- Holds a flat motor on a link plate and lets it slide to tension a toothed belt.
- Datum: motor axis at the plate's face. X toward the driven joint, Z away from the plate.
- Plate: M4 threads on an 84 mm square. The motor must move at least 1 mm each way along X.
- Motor housing: seats at Z 9 with a 104 mm flange and an 85 mm bore. Four M3 screws on a 97 mm circle, on the diagonals.
- Shaft: a 10 × 19 × 5 mm ball bearing occupies Z 9 to 14. A second one sits in the motor housing at Z 25 to 30.
- Brake leads lie on the plate below, within 26 mm of the X axis.
- The belt pulls 54 N at Z 38; the shaft turns at 3,000 rpm.
- The motor needs cooling air from below.
- 240 a year.

Bearing and housing must share one axis, so both seats are cut in a single milled piece of 6061-T6.

- **Plate and feet:** a 3 mm plate, 102 × 96 mm, stands on four feet 6 mm high. The gap between them lets the brake leads pass and air in.
- **Tensioning:** each foot has a 4.5 mm slot for its M4 screw, which gives 1.5 mm of travel each way along X.
- **Bearing:** a 24 mm boss holds it in a 19.01 mm seat, so it slides in. A 16 mm hole below leaves a shoulder for its outer ring.
- **Housing:** a raised ring of 84.97 mm locates the 85 mm bore, so the housing sits at most 0.015 mm off the axis. Over the 16 mm between the two bearings that tilts the shaft by 3 minutes of arc, where a deep-groove bearing stands 10 at most. A ring of 84.9 mm would allow 0.05 mm, or 11 minutes. The M3 threads run down into the feet, 9 mm deep, where the plate alone would give 3.
- **Cooling:** six 18 mm holes surround the boss.

The model, in CadQuery:

```python
"""Motor mount. The link plate's face, Z 0 in the brief, is at Z 12 here."""

import math
import cadquery as cq

LINK_T = 12
SEAT_6800 = 19.01
STATOR_D = 85
MOUNT_Z = 18
MOUNT_TOP = 21


def polar(r, angle):
    return r * math.cos(math.radians(angle)), r * math.sin(math.radians(angle))


def bolt_circle(d, count, start=0):
    return [polar(d / 2, start + k * 360 / count) for k in range(count)]


CAN_SCREWS = bolt_circle(97, 4, 45)
MOUNT_SCREWS = [(x, y) for x in (42, -42) for y in (42, -42)]
MOTOR_VENTS = bolt_circle(50, 6, 30)


def above(z):
    return cq.Workplane("XY", origin=(0, 0, z))


plate = above(MOUNT_Z).rect(102, 96).extrude(MOUNT_TOP - MOUNT_Z).edges("|Z").fillet(4)
notches = (
    above(MOUNT_Z)
    .pushPoints([(55, 0), (-55, 0)])
    .rect(20, 58)
    .extrude(MOUNT_TOP - MOUNT_Z)
    .edges("|Z")
    .fillet(6)
)
feet = (
    above(LINK_T)
    .rarray(79, 77, 2, 2)
    .rect(23, 19)
    .extrude(MOUNT_Z - LINK_T)
    .edges("|Z")
    .fillet(4)
)
# a close fit, which keeps the two bearings in line
rim = above(MOUNT_TOP).circle(STATOR_D / 2 - 0.015).circle(40).extrude(1.5)
boss = above(MOUNT_TOP).circle(12).extrude(5)

mount = (
    plate.cut(notches)
    .union(feet)
    .union(rim)
    .union(boss)
    .copyWorkplane(above(MOUNT_TOP + 5))
    .pushPoints([(0, 0)])
    .cskHole(SEAT_6800, 19.6, 90, depth=5)
    .copyWorkplane(above(MOUNT_TOP))
    .pushPoints([(0, 0)])
    .hole(16, 3)
    .copyWorkplane(above(LINK_T))
    .pushPoints(MOUNT_SCREWS)
    .slot2D(3 + 4.5, 4.5)
    .cutBlind(10)
    .copyWorkplane(above(MOUNT_TOP))
    .pushPoints(CAN_SCREWS)
    .hole(3, 9)
    .copyWorkplane(above(MOUNT_TOP))
    .pushPoints(MOTOR_VENTS)
    .hole(18, MOUNT_TOP - MOUNT_Z)
)

result = mount
```
